An electrostatic chuck for 200 mm wafers needs a layer that insulates its electrode from the metal pedestal below. Positions count from the pedestal's centre.

- The pedestal's top is flat and 196 mm across. The layer is bonded to it.
- The electrode lies on top and reaches a radius of 95.8 mm. It stays 2.2 mm back from the edges of the lift pins' holes and of the centre opening. It carries 1,000 V against the pedestal.
- Four lift pins of 3 mm pass through 3.3 mm holes in the pedestal, at a radius of 35 mm and at 45° to the x axis.
- Helium and a hexagon key pass through a 6 mm hole at the centre. The layers above have an 8 mm opening there.
- A 1.5 mm contact pin brings the electrode its voltage at x = 53.5 mm. It comes up in a ceramic sleeve, 3.4 mm across with a 1.6 mm bore, that ends flush with the pedestal's top.
- Up to 1,200 W flows through the layer into the pedestal.
- 200 are needed a year.

The layer must block 1,000 V yet pass heat, so it has to be thin and a good insulator. Polyimide film 0.175 mm thick sees 5.7 kV/mm, far below its breakdown strength. The heat argues against more: 1,200 W over a 196 mm disc is 40 kW/m², which at 0.12 W/m K already costs 58 K.

The disc covers the whole 196 mm face, so it reaches 2.2 mm beyond the electrode and lengthens the path for a flashover at the rim. The pin holes are 3.3 mm, like the pedestal's. The centre hole is 8 mm, which keeps the film's edge 1 mm back from the 6 mm gas hole. The contact pin gets a close hole of 1.6 mm.

A laser cuts outline and holes in one setting, so they stay true to each other and no die is needed.

CAD program (FreeCAD, mm):

```python
"""Chuck film."""

import FreeCAD as App
import Part
from FreeCAD import Vector
from math import cos, radians, sin

X = Vector(1, 0, 0)
Z = Vector(0, 0, 1)
O = Vector(0, 0, 0)
CHUCK_R = 98
CHUCK_FILM_T = 0.175
CHUCK_EYE_D = 8
COOLANT_R = 53.5
CHUCK_PIN_D = 1.5
PIN_R = 35
PIN_D = 3


def polar(r, angle, z=0):
    return Vector(r * cos(radians(angle)), r * sin(radians(angle)), z)


def circle_of(r, count, z=0, start=0):
    return [polar(r, start + 360 * k / count, z) for k in range(count)]


def rods(d, places, way, length):
    return [Part.makeCylinder(d / 2, length, at, way) for at in places]


PINS = circle_of(PIN_R, 4, 0, 45)
CHUCK_LEAD = X * COOLANT_R


def chuck_holes(t):
    return rods(PIN_D + 0.3, PINS, Z, t) + rods(CHUCK_EYE_D, [O], Z, t)


def make_chuck_film():
    """Insulates the electrode from the pedestal."""
    film = Part.makeCylinder(CHUCK_R, CHUCK_FILM_T)
    holes = chuck_holes(CHUCK_FILM_T)
    holes += rods(CHUCK_PIN_D + 0.1, [CHUCK_LEAD], Z, CHUCK_FILM_T)
    return film.cut(holes)


result = make_chuck_film()
Part.show(result)
```
